One of these joins each pushrod to the control horn of a model aircraft; 800 are needed a year.

- Datum: the rod's axis; distances outboard along the pivot.
- Rod: 1.2 mm steel wire. It must be locked at any point along its end, and released again for adjustment.
- Horn: plastic sheet 1.5 mm thick, its middle 3.35 mm outboard, with a 2.6 mm reamed hole.
- The horn turns about the pivot and also rocks sideways by 9° each way in flight.
- Force along the rod: up to 8.7 N, reversing.
- Play in the horn's hole should stay near 0.05 mm.
- The horn must not slip off, but must come off for repair.
- Wet grass.

A plain pin would bind when the horn rocks, so the pivot carries a ball of 2.55 mm that runs in the 2.6 mm hole. Shoulder and clip groove each stand 0.6 mm clear of the horn, which leaves room for the 9°.

The rest follows from a lathe. A barrel 4.2 mm in diameter and 5 mm long has a 1.3 mm cross hole for the rod. An M1.6 thread enters from the inboard end, 3.2 mm deep, so that a screw can reach the rod and clamp it. The pivot is 2 mm thick, with a 1.5 mm groove near its end for a removable clip.

The rod's pull bends the pivot at the shoulder: 8.7 N x 1.35 mm gives 15 MPa, little for brass. C360 turns and taps cleanly at this size, and nickel plating keeps the ball smooth in the wet.

The part in FreeCAD (millimetres):

```python
"""Rod connector."""

import math
import FreeCAD as App
import Part
from FreeCAD import Vector

ROD_D = 1.2
BARREL_D, BARREL_ENDS, ROD_HOLE = 4.2, (-3, 2), ROD_D + 0.1  # along its axis, from the rod
CLAMP_D = 1.6
CLAMP_PITCH = 0.35
CLAMP_TAP = 3.2
CLAMP_DRILL = 3.8
PIVOT_D, PIVOT_END, CLIP_Z, CLIP_GROOVE_D, CLIP_GROOVE_W, EDGE_BREAK = 2, 6.5, 4.7, 1.5, 0.5, 0.3
HORN_HOLE, BALL_PLAY, BALL_Z = 2.6, 0.05, 3.35
BALL_D = HORN_HOLE - BALL_PLAY


def connector_profile():
    """(radius, z), from the screw's end to the pivot's."""
    barrel, pivot, groove_r, (start, shoulder) = BARREL_D / 2, PIVOT_D / 2, CLIP_GROOVE_D / 2, BARREL_ENDS
    return [(barrel - EDGE_BREAK, start), (barrel, start + EDGE_BREAK), (barrel, shoulder - EDGE_BREAK), (barrel - EDGE_BREAK, shoulder), (pivot, shoulder),
            (pivot, CLIP_Z), (groove_r, CLIP_Z), (groove_r, CLIP_Z + CLIP_GROOVE_W), (pivot, CLIP_Z + CLIP_GROOVE_W),
            (pivot, PIVOT_END - EDGE_BREAK), (pivot - EDGE_BREAK, PIVOT_END)]


start, core = BARREL_ENDS[0], (CLAMP_D - CLAMP_PITCH) / 2
bore = [(0, start + CLAMP_DRILL + core / math.tan(math.radians(59))), (core, start + CLAMP_DRILL), (core, start + CLAMP_TAP), (CLAMP_D / 2, start + CLAMP_TAP), (CLAMP_D / 2, start)]
points = [Vector(r, 0, z) for r, z in connector_profile() + [(0, PIVOT_END)] + bore]
profile = Part.Face(Part.makePolygon(points + points[:1]))
connector = profile.revolve(Vector(0, 0, 0), Vector(0, 0, 1), 360)
connector = connector.fuse(Part.makeSphere(BALL_D / 2, Vector(0, 0, BALL_Z))).removeSplitter()
rod_hole = Part.makeCylinder(ROD_HOLE / 2, BARREL_D + 1, Vector(0, -(BARREL_D + 1) / 2, 0), Vector(0, 1, 0))
connector = connector.cut(rod_hole).removeSplitter()

result = connector
Part.show(result)
```
